Ten of these per machine, 600 a year, hold up the middle of a router's vacuum tables between two deck rails whose inner faces are 1,046 mm apart and which are 140 mm high. The table lies flat across rails and bearers and has a hole for an M6 screw on its centre line above each bearer. A press roller running over the table puts up to 2.2 kN on one bearer, spread over its length, and the table should not give by more than 0.1 mm.

A sagging bearer would show up as cutting depth, so deflection sets the section. In 80 x 140 x 6 mm hollow section, I is 6.0 million mm⁴, round corners allowed for. Then 2.2 kN spread over 1,046 mm gives 5 W L³/(384 E I) = 0.03 mm, even if the welded ends are counted as free hinges.

The 140 mm height matches the rails, so the tops come level in the welding fixture and the full height can be welded. S235 welds easily and needs only paint.

The tube is sawn square to 1,046 mm. Its one feature is an M6 thread in the middle of the top wall, drilled in a jig; 6 mm of wall gives six turns. With 600 a year, a plain sawn length with one hole is worth keeping.

The model, in FreeCAD:

```python
"""Bearer."""

import FreeCAD as App
import Part
from FreeCAD import Vector

Z = Vector(0, 0, 1)
DECK_TUBE = (80, 140, 6)
TABLE_W = 1220
TABLE_LIP = 7
DECK_SIDE = TABLE_W / 2 - TABLE_LIP


def pad(u, v, length, radius):
    """A rectangle with round corners, raised from a plane."""
    box = Part.makeBox(u, length, v, Vector(-u / 2, -length / 2, -v / 2))
    corners = [e for e in box.Edges if abs(e.Length - length) < 1e-6]
    return box.makeFillet(radius, corners)


def box_tube(section, length):
    """EN 10219 hollow section."""
    width, height, wall = section
    outer = pad(width, height, length, 2 * wall)
    inner = pad(width - 2 * wall, height - 2 * wall, length, wall)
    return outer.cut(inner)


def bearer(length=2 * (DECK_SIDE - DECK_TUBE[0])):
    tube = box_tube(DECK_TUBE, length)
    # from the middle of the tube up, through the top wall only
    hole = Part.makeCylinder(6 / 2, DECK_TUBE[1], Vector(0, 0, 0), Z)
    return tube.cut(hole)


result = bearer()
Part.show(result)
```
